- Lifts a quarter of a 115 g toy quadcopter, turning anticlockwise seen from above: 0.28 N in hover at about 6,800 rpm, 0.5 N at 9,000.
- The drive gives 3 mN m continuously.
- Datum: rotor axis; heights from the aircraft's floor.
- Shaft: hexagon 2.6 mm across flats, z 35.9 to 45.3 mm, tapped M1.6 at the top. An M1.6 × 4 screw, head 3.2 mm across and 1.3 high, holds the propeller.
- Upper bush: top at z 35.8 mm; it stands still.
- Next rotor: same size, 117.9 mm away; keep at least 4 mm between tips.
- Body: reaches z 42 mm beyond 20 mm from the axis. Overall top limit: z 50 mm.
- It will hit furniture and fingers; it should bend rather than break or cut.
- 100,000 a year.

Hover power falls as the rotor grows, so I use nearly all the room: 113 mm across leaves 4.7 mm between tips. Polypropylene bends when it hits something, and the tip corners are rounded.

The two blades are widest, about 15 mm, a fifth of the way out, and taper to the tip. Their slope from edge to edge falls from about 0.42 at the widest point to 0.27 at the tip, since the outer part moves faster. They thin from 1.45 to about 1.05 mm. At 9,000 rpm the tip runs at 53 m/s, and a uniform blade would see 900 × 53² / 2 = 1.3 MPa at its root, so spinning doesn't set the thickness.

Soft plastic needs a long grip on the hexagon, so the 5.5 mm hub goes down as a sleeve to z 36.1, just above the bush, and holds the shaft over 8.6 mm, above a 0.6 mm lead-in. The screw clamps a 1 mm web, and its head is sunk in the hub. A disc gate in the screw's hole fills both blades alike and helps balance.

The part in CadQuery (millimetres):

```python
"""Propeller CCW."""

import math
import cadquery as cq

WALL = 1.0
SHAFT_TOP = 45.3
SHAFT_HEX = 2.6
HEX_LEAD_IN = 0.35
SHAFT_THREAD = 1.6
HUB_TOP, HUB_D, HUB_BOTTOM, HUB_SEAT = 48, 5.5, 36.1, SHAFT_TOP + WALL
BLADE = [(3, -4.9), (11.3, -10.6), (56.6, -5.3), (55.4, 3.6), (6, 4.9)]  # plan: trailing root, heel, tip corners, leading root
BLADE_SLOPE, BLADE_WASHOUT, BLADE_CAMBER = 0.35, 0.002, 0.016
BLADE_ROOT_THICK, BLADE_TIP_THICK = 1.45, 1.05  # at the thickest
BLADE_EDGE, BLADE_TAPER = 0.85, 1.2  # from this thickness the trailing edge runs out over this length


def blade_thickness(x):
    return BLADE_TIP_THICK + (BLADE_ROOT_THICK - BLADE_TIP_THICK) * math.exp(-((x / 30) ** 2))


def blade_height(x, y):
    """The twisted and cambered middle surface of both blades."""
    slope = math.tanh(x / 4.5) * (BLADE_SLOPE - BLADE_WASHOUT * abs(x))
    return HUB_TOP + slope * y - BLADE_CAMBER * y * y - blade_thickness(x) / 2


def blade_section(x):
    """The aerofoil at x: a round nose, thickest at a third of the chord, and a tapered trailing edge. Toward the hub it turns into an even lens."""
    if x < 0:
        top, tail, bottom, nose = blade_section(-x)
        return [[cq.Vector(x, -p.y, p.z) for p in reversed(edge)] for edge in (top, nose, bottom, tail)]
    root, heel, tip_tail, tip_nose, root_nose = BLADE
    line = lambda a, b: a[1] + (b[1] - a[1]) * (x - a[0]) / (b[0] - a[0])
    bend = root[0] + 2  # up to here the trailing edge is blended into the other blade's nose
    if x >= heel[0]:
        tail = line(heel, tip_tail)
    elif x >= bend:
        tail = line(root, heel)
    else:
        tail = root[1] + (heel[1] - root[1]) / (heel[0] - root[0]) * (bend - root[0]) * (x / bend) ** 2.5
    nose, form, thick = min(line(root_nose, tip_nose), root_nose[1]), math.tanh(x / 6), blade_thickness(x)
    lens = (0.6, 0.9, 1, 0.9, 0.6)  # shares of the thickness at five stations from nose to tail
    foil = (0.74, 1, 0.97, (1 + BLADE_EDGE / thick) / 2, BLADE_EDGE / thick)
    halves = [thick * (a + (b - a) * form) / 2 for a, b in zip(lens, foil)]
    run_out = halves[-1] + (BLADE_TAPER - halves[-1]) * form
    ys = [nose - halves[0] + k / 4 * (tail + run_out - nose + halves[0]) for k in range(5)]
    at = lambda y, lift: cq.Vector(x, y, blade_height(x, y) + lift)
    top, bottom = [at(y, h) for y, h in zip(ys, halves)], [at(y, -h) for y, h in zip(ys, halves)][::-1]
    cap = lambda y, h, out, full: [at(y, h), at(y + out * 4 / 3, full * h), at(y + out * 4 / 3, -full * h), at(y, -h)]
    return top, cap(ys[-1], halves[-1], -run_out, 0.85 - 0.35 * form), bottom, cap(ys[0], -halves[0], halves[0], 0.85)


def blade_loft(stations):
    wires = []
    for x in stations:
        top, tail, bottom, nose = blade_section(x)
        wires.append(cq.Wire.assembleEdges([
            cq.Edge.makeSpline(top),
            cq.Edge.makeBezier(tail),
            cq.Edge.makeSpline(bottom),
            cq.Edge.makeBezier(nose),
        ]))
    return cq.Workplane(obj=cq.Solid.makeLoft(wires))


def blade_tip():
    """What the raked tip, with its two round corners, takes off a blade."""
    _, heel, tail, nose, root = BLADE
    high = HUB_TOP + 5 - HUB_BOTTOM
    middle = HUB_BOTTOM + high / 2
    plan = (
        cq.Workplane("XY", origin=(0, 0, HUB_BOTTOM))
        .polyline([(heel[0], heel[1] - 0.2), (tail[0], tail[1] - 0.2), (nose[0], nose[1] + 0.2), (root[0], root[1] + 0.2)])
        .close()
        .extrude(high)
    )
    for radius, corner in ((1.4, tail), (3.4, nose)):
        plan = plan.edges("|Z").edges(cq.selectors.NearestToPointSelector((*corner, middle))).fillet(radius)
    return (
        cq.Workplane("XY")
        .box(tail[0] - nose[0] + 10, 30, high, centered=(False, True, False))
        .translate((nose[0] - 5, 0, HUB_BOTTOM))
        .cut(plan)
    )


def make_propeller_ccw():
    r, heel, tip, socket = HUB_D / 2, BLADE[1][0], BLADE[2][0], SHAFT_HEX / 2 + 0.04
    blade = blade_loft([heel + (tip + 1 - heel) * k / 9 for k in range(10)]).cut(blade_tip())
    hub = (
        cq.Workplane("XZ")
        .polyline([(0, HUB_BOTTOM), (r - 0.5, HUB_BOTTOM), (r - 0.2, HUB_BOTTOM + 0.9), (r, HUB_TOP - 0.9), (0, HUB_TOP - 0.9)])
        .close()
        .revolve(360, (0, 0, 0), (0, 1, 0))
    )
    bottom = cq.Workplane("XY", origin=(0, 0, HUB_BOTTOM))
    seat = cq.Workplane("XY", origin=(0, 0, HUB_SEAT)).circle(3.6 / 2).extrude(HUB_TOP + 2 - HUB_SEAT)
    bore = bottom.circle((SHAFT_THREAD + 0.2) / 2).extrude(HUB_TOP - HUB_BOTTOM)
    hexagon = bottom.polygon(6, 2 * socket / math.cos(math.radians(30))).extrude(SHAFT_TOP - HUB_BOTTOM)
    wide = socket + HEX_LEAD_IN
    lead_in = cq.Workplane(
        obj=cq.Solid.makeCone(wide, wide - math.tan(math.radians(30)), 1, cq.Vector(0, 0, HUB_BOTTOM), cq.Vector(0, 0, 1))
    )
    return (
        blade_loft([heel * k / 7 for k in range(-7, 8)])
        .union(blade)
        .union(blade.rotate((0, 0, 0), (0, 0, 1), 180))
        .union(hub)
        .cut(seat)
        .cut(bore)
        .cut(hexagon)
        .cut(lead_in)
    )


result = make_propeller_ccw()
```
